Between a drone's rounded body and its removable left wing (left as seen from the front) lies a gap of about 20 mm. The part that fills it also holds the wing's latch and its electrical socket.

From the root's leading edge, on the chord plane, going aft:

- 40: wing pin, 5 mm, 2.0 above the plane
- 93: main joiner, 15.9 mm, 3.3 above
- 133: socket, 18 x 8 x 10 mm, 3.5 above
- 178: rear joiner, 7.9 mm, 3.6 above

All run straight along the span. The root face turns inward 7 degrees going aft.

- Latch: plate 2 mm thick, 20 x 12, slides 1.3 mm aft. A 6 mm wide tab reaches 18 below its centre, for a finger. Spring 3 mm across, 12 long when fitted.
- A 2 mm plate covers the outer end, 0.3 short of the seam.
- The latch holds 20 N along the span. The joiners carry the wing's bending into two webs in the body, 44.5 mm either side of its middle; this part must not. At 4 g a wing lifts 100 N.
- Wing section and body surface files supplied. 60 a year.

The outside must blend a wing section into a curved body while the inside holds a slide, a spring and a socket. Sintered PA12 makes all that in one hollow piece.

Its inner face follows the body with a 0.12 mm glue line. The nose draws forward toward the body as a small fillet. The walls are 1.2 mm, and 1.4 at the outer end.

The joiner holes are 19 and 11 mm, so the carbon tubes pass with 1.5 mm to spare all round.

In flight they need it. At 4 g the 100 N act about 0.43 m outside the web and bend the main joiner, a 15.9 x 14 mm tube, with 43 N m. With carbon at 110 GPa it rises 43,000 x 49 x (44.5 + 24.5) / (110,000 x 1,250) = 1.1 mm at the outer end wall, 49 mm outside the web. With 0.2 mm to spare, which is enough for an unloaded wing, it would bear on the nylon. The pin and the socket rise with the wing, the pin by 1.3 mm, as it sits 56 mm outside the web. So the pin's hole is an upright slot, 5.2 x 8.2 mm, and the socket has 1.5 mm all round.

The neighbours must leave the same room, and this is asked of their designers:

- Cover plate: joiner holes of 19 and 11 mm, an upright pin slot of 5.5 x 8.5 and a socket opening of 21 x 11.
- Latch: an upright pin slot of 5.8 x 8.8 mm in place of its 5.8 mm hole.
- Body's skin: joiner holes of 19 and 11 mm. The main joiner has only 0.3 mm to spare there and rises 0.6, about 30 mm outside the web.

The latch lies in a pocket 2.25 mm deep, open at the end face, with 0.15 mm above and below it. The pocket's front end stops the slide one way, and the rear end of the tab's slot stops it the other way. Behind the latch a narrow groove holds the spring, and a slot downward lets the tab out. The cover plate then shuts everything in. About 2.75 mm of nylon behind the latch takes the push of the pin going in; a pull on the wing bears on the cover plate. 
The socket stands loose in its sleeve. A strip of soft, neutral-curing silicone, 3 mm high, holds it at its front and rear ends only, where it can shear. With a shear modulus of 0.3 MPa and a rise of 1.0 mm, the two strips pass on 2 x 3 x 8 x 0.3 x 1.0 / 1.5 = 10 N, about 1% of the wing's bending. Above and below, the room stays empty, as silicone squeezed there would pass on far more. Two 1.5 mm shims centre the socket there until the silicone has set, and are then drawn out.

The model, in FreeCAD:

```python
"""Wing stub L.

x runs along the span from the body's middle, y aft from near its nose, z up from the wing's chord plane.
The root's leading edge, from which the brief measures, lies at (-108, 397, 0). The body's own heights count from 44 below the chord plane.
"""

import math
import FreeCAD as App
import Part
from FreeCAD import Vector

POD = [  # station, half width, height, depth
    (0, 9, 12, 11), (6, 25, 22, 22), (15, 44, 32, 34), (30, 62, 43, 50), (50, 76, 52, 64), (75, 87, 60, 77),
    (110, 95, 67, 88), (150, 99, 72, 95), (200, 101, 75, 99), (280, 101, 78, 101), (360, 99, 81, 102),
    (450, 94, 82, 102), (550, 84, 78, 101), (620, 76, 72, 98), (700, 68, 63, 84), (800, 60, 54, 62),
    (900, 54, 47, 49), (1000, 48, 42, 41), (1170, 39, 33, 33), (1270, 31, 27, 27), (1345, 22, 21, 21)]
FULLNESS = {1: 2.3, -1: 3.0}  # of the back and of the belly
DRAFT = 3
BOND = 0.12
LEDGE = 1.2  # wall
RIB_T = 2
WING_Z = 44
WING = ([(60, 396, 678), (260, 401, 665), (410, 410, 654), (560, 423, 643), (690, 441, 635), (785, 459, 631),  # span, leading edge, trailing edge
         (865, 484, 628), (934, 519, 626), (975, 551, 624), (992, 572, 619), (1000, 586, 613)], 0.12, 0.07)
ROOT_X = 108
ROOT_Y = 397
ROOT_TOE = 7
ROOT_GAP = 0.3
STUB_FLARE = 16
SPAR_AT = (490, 3.3)
JOINER_D = 16
PEG_AT = (575, 3.6)
PEG_D = 8
LOCK_AT, PLUG_AT, PLUG = (437, 2), (530, 3.5), (18, 8)
RISE_ROOM = 1.5  # round joiners, pin and socket, which rise with the loaded wing
LATCH_T, LATCH_TRAVEL, LATCH_SPRING = 2, 1.3, (3, 0.4, 12)  # spring: diameter, wire, fitted length
IN = Vector(-1, 0, 0)


def polar(radius, degrees):
    return radius * math.cos(math.radians(degrees)), radius * math.sin(math.radians(degrees))


def steps(first, last, count):
    return [first + (last - first) * k / count for k in range(count + 1)]


def solve(rising, low, high):
    """Where a rising function passes zero."""
    for _ in range(30):
        middle = (low + high) / 2
        low, high = (low, middle) if rising(middle) > 0 else (middle, high)
    return low


def row_at(rows, at):
    """The sizes at one place, on smooth curves through the rows that never overshoot them."""
    k = max(0, min(len(rows) - 2, sum(row[0] <= at for row in rows) - 1))
    step = rows[k + 1][0] - rows[k][0]
    t = (at - rows[k][0]) / step

    def slope(i, c):
        p, q = ((rows[j + 1][c] - rows[j][c]) / (rows[j + 1][0] - rows[j][0]) for j in (max(i - 1, 0), min(i, len(rows) - 2)))
        return 2 * p * q / (p + q) * step if p * q > 0 else 0

    return [(1 - t) ** 2 * ((1 + 2 * t) * rows[k][c] + t * slope(k, c)) + t * t * ((3 - 2 * t) * rows[k + 1][c] + (t - 1) * slope(k + 1, c))
            for c in range(1, len(rows[0]))]


def outline(*runs):
    """A closed wire: a spline through each run of points, and a straight line over each gap between runs."""
    edges = []
    for run, following in zip(runs, runs[1:] + runs[:1]):
        curve = Part.BSplineCurve()
        curve.interpolate(Points=run, Parameters=[float(k) for k in range(len(run))])
        edges.append(curve.toShape())
        if (run[-1] - following[0]).Length > 1e-6:
            edges.append(Part.LineSegment(run[-1], following[0]).toShape())
    return Part.Wire(edges)


def loft(sections):
    return Part.makeLoft(sections, True, False, False, 8)


def block(x0, x1, y0, y1, z0, z1):
    return Part.makeBox(x1 - x0, y1 - y0, z1 - z0, Vector(x0, y0, z0))


def rod(diameter, start, way, length):
    return Part.makeCylinder(diameter / 2, length, start, way)


def pod_point(y, side, angle, inset=0):
    """A point of the back (side 1) or belly (-1), so many degrees round from the seam at +x, inset under the skin."""
    def skin(y, angle):
        half, high, deep = row_at(POD, y)
        c, s = polar(1, min(max(angle, 0), 180))
        r = (abs(c) ** FULLNESS[side] + abs(s) ** FULLNESS[side]) ** (-1 / FULLNESS[side])
        z = (high if side > 0 else deep) * r * s
        return Vector((half - z * math.tan(math.radians(DRAFT))) * r * c, y, side * z)

    along = skin(y, angle + 0.5) - skin(y, angle - 0.5)
    normal = Vector(along.z, 0, -along.x).normalize() * side
    flare = (skin(y + 0.5, angle) - skin(y - 0.5, angle)).dot(normal)
    point = skin(y, angle) - normal * (inset * math.hypot(1, flare))
    return point if 0 < angle < 180 else Vector(point.x, y, 0)


def pod_curve(y, side, inset):
    return [pod_point(y, side, angle, inset) for angle in steps(0, 180, 20)]


def pod_ring(y, inset):
    return outline(pod_curve(y, 1, inset), pod_curve(y, -1, inset)[::-1])


def stations(front, back):
    """Places for sections, closer together toward the nose."""
    first, last = math.sqrt(front + 14), math.sqrt(back + 14)
    return [root * root - 14 for root in steps(first, last, max(6, round(2.2 * (last - first))))]


def pod(inset, front, back):
    return loft([pod_ring(y, inset) for y in stations(front, back)])


def half_thickness(u):
    """NACA four-digit section, one chord thick."""
    return 5 * (0.2969 * u ** 0.5 - 0.126 * u - 0.3516 * u ** 2 + 0.2843 * u ** 3 - 0.1036 * u ** 4)


def foil_point(surface, x, u, side, inset=0):
    """A point of the wing, at the share u of its chord, inset under the upper (1) or lower (-1) skin."""
    rows, thick, camber = surface
    lead, trail = row_at(rows, x)
    nose = lead + inset * math.hypot(1, lead - row_at(rows, x - 1)[0])
    z = (trail - lead) * (camber * u * (1 - u) + side * thick * half_thickness(u))
    return Vector(x, nose + (trail - nose) * u, z - side * inset * math.tanh(4 * u ** 0.5))


def root_x(y):
    return ROOT_X - (y - ROOT_Y) * math.tan(math.radians(ROOT_TOE))


def root_plane(y, z=0, out=0):
    """On the wing's root seam, or so far outboard of it: x aft along it, y up, z outboard."""
    c, s = polar(1, ROOT_TOE)
    return App.Placement(Vector(root_x(y) + out * c, y + out * s, z),
                         App.Rotation(Vector(-s, c, 0), Vector(0, 0, 1), Vector(c, s, 0)))


def root_section(out, inset, flare=0):
    """The wing's section on a plane parallel to the root seam; flare draws its nose forward."""
    def moved(u, side):
        point = foil_point(WING, root_x(ROOT_Y + 280 * u) + max(out, 0), u, side, inset)
        y = point.y - flare * (1 - u) ** 3
        return Vector(root_x(y) + out / math.cos(math.radians(ROOT_TOE)), y, point.z)

    end = solve(lambda u: 1.2 - moved(u, 1).z + moved(u, -1).z, 0.3, 1)
    return outline(*([moved(end * v * v, side) for v in steps(0, 1, 14)][::side] for side in (1, -1)))


def root_spot(at, out=0):
    """A point on a line that runs along the span, so far outboard of the root seam."""
    return Vector(root_x(at[0]) + out, at[0], at[1])


def mirrored(part):
    return part.mirror(Vector(0, 0, 0), Vector(1, 0, 0))


def plug_room(first, last, grow):
    w, h = PLUG[0] / 2 + grow, PLUG[1] / 2 + grow
    x, y, z = root_spot(PLUG_AT)
    return block(x + first, x + last, y - w, y + w, z - h, z + h)


def pin_slot():
    x, y, z = root_spot(LOCK_AT, 5)
    r, h = 5.2 / 2, RISE_ROOM
    a, b = Vector(x, y - r, z - h), Vector(x, y - r, z + h)
    c, d = Vector(x, y + r, z + h), Vector(x, y + r, z - h)
    wire = Part.Wire([
        Part.LineSegment(a, b).toShape(),
        Part.Arc(b, Vector(x, y, z + h + r), c).toShape(),
        Part.LineSegment(c, d).toShape(),
        Part.Arc(d, Vector(x, y, z - h - r), a).toShape()])
    return Part.Face(wire).extrude(IN * 20)


LATCH_PLANE = root_plane(LOCK_AT[0] + 0.45, LOCK_AT[1], -ROOT_GAP - RIB_T)  # the pin crosses the toed-in latch a little further aft
LATCH_BOX, LATCH_TAB = (-8, 12, 6), (2, 8, -18)  # front, back, half height; front, back, tip


def make_wing_stub_r():
    """Fairs the wing into the pod, and houses the wing's latch and socket."""
    face, on_latch = -ROOT_GAP - RIB_T, LATCH_PLANE.toMatrix()
    front, back, high = LATCH_BOX
    outs = steps(face, -56, 4)

    room = loft([root_section(out - 1.4, LEDGE, STUB_FLARE * (out / 40) ** 2) for out in outs])
    room = room.cut(block(front - 2, back + 14, -20, high + 2, -5, 1).transformed(on_latch))
    room = room.cut(plug_room(-13, 0, RISE_ROOM + 1.5))

    stub = loft([root_section(out, 0, STUB_FLARE * (out / 40) ** 2) for out in outs])
    stub = stub.cut(room)
    stub = stub.cut(pod(-BOND, 350, 700).translated(Vector(0, 0, -WING_Z)))
    for d, at in ((JOINER_D, SPAR_AT), (PEG_D, PEG_AT)):
        stub = stub.cut(rod(d + 2 * RISE_ROOM, root_spot(at, 5), IN, 20))
    stub = stub.cut(pin_slot())  # upright, for the pin
    stub = stub.cut(plug_room(-20, 5, RISE_ROOM))  # silicone holds the socket at its front and rear ends only

    latch = block(front, back + LATCH_TRAVEL + 0.5, -high - 0.15, high + 0.15, -LATCH_T - 0.25, 1)
    latch = latch.fuse(block(LATCH_TAB[0] - 0.3, LATCH_TAB[1] + LATCH_TRAVEL, -25, 0, -LATCH_T - 0.25, 1))
    latch = latch.fuse(block(back - 1, back + LATCH_SPRING[2], -1.7, 1.7, -3.4, 1)).removeSplitter()
    return stub.cut(latch.transformed(on_latch))


def make_wing_stub_l():
    return mirrored(make_wing_stub_r())


result = make_wing_stub_l()
Part.show(result)
```
